- Closes the hatch of an equipment box on an outdoor vehicle and carries the control radio on top.
- Datum: the hatch's middle; x across, y along.
- Rim: 220 × 710 mm with 16 mm corners, 24 mm wide, with M10 threads at x ±98, y ±100 and ±300. A foam seal lies just inside and is pressed when the lid rests on the rim.
- Radio: 128 × 90 mm, 0.5 kg, centred at (−8, −125). It has its own base gasket and two M5 threads, 45 mm to either side of its centre in x.
- Its cable leaves through the middle of its base, 6 mm thick.
- Load: a knee, 800 N, anywhere.
- Rain, hose jets, knocks. 30 a year.

A kneeling firefighter sets the thickness. The opening inside the rim is 172 mm wide. With 800 N in the middle, a strip as wide as the span bears 34 N m. At the cable hole 154 mm of it remains, and 3 mm sheet sees about 150 MPa; 2 mm would see 335 MPa, over the 235 MPa yield of S235.

The lid is a flat plate, laser-cut to the rim's outline and painted. It has no folded edge: it rests on the steel rim, and the rim's height limits how far the seal is pressed.

Eight 11 mm holes take the M10 screws. Two 5.5 mm holes let the radio be screwed on from below, so no head lies outside. The 18 mm cable hole sits under the middle of the radio, within its base gasket. The rims of the sheet are broken by 0.3 mm for hands and paint.

The part in CadQuery (millimetres):

```python
"""Radio lid."""

import cadquery as cq

CLEAR = {3: 3.4, 4: 4.5, 5: 5.5, 6: 6.6, 8: 9, 10: 11, 12: 13.5, 14: 15.5, 16: 17.5, 20: 22}  # ISO 273
EDGE_BREAK = 0.3  # filed at the bench on the cut edges of plates that are too large to tumble
LID = (220, 710)
LID_T = 3
RIM_W = 24
LID_SCREWS = [(s * (LID[0] - RIM_W) / 2, y) for s in (-1, 1) for y in (-300, -100, 100, 300)]
RADIO_AT = (-8, -125)
RADIO_SCREW = 45


def pair(dx, dy, middle=(0, 0)):
    return [(middle[0] + s * dx, middle[1] + s * dy) for s in (-1, 1)]


def make_pod_lid(edge=EDGE_BREAK):
    lid = cq.Workplane("XY").box(*LID, LID_T, centered=(True, True, False)).edges("|Z").fillet(16)
    if edge:
        lid = lid.faces("|Z").edges().chamfer(edge)
    return (
        lid.faces(">Z")
        .workplane(origin=(0, 0, 0))
        .pushPoints(LID_SCREWS)
        .hole(CLEAR[10])
    )


edge = EDGE_BREAK

result = (
    make_pod_lid(edge)
    .faces(">Z")
    .workplane(origin=(0, 0, 0))
    .pushPoints(pair(RADIO_SCREW, 0, RADIO_AT))
    .hole(CLEAR[5])
    .pushPoints([RADIO_AT])
    .hole(18)
)
```
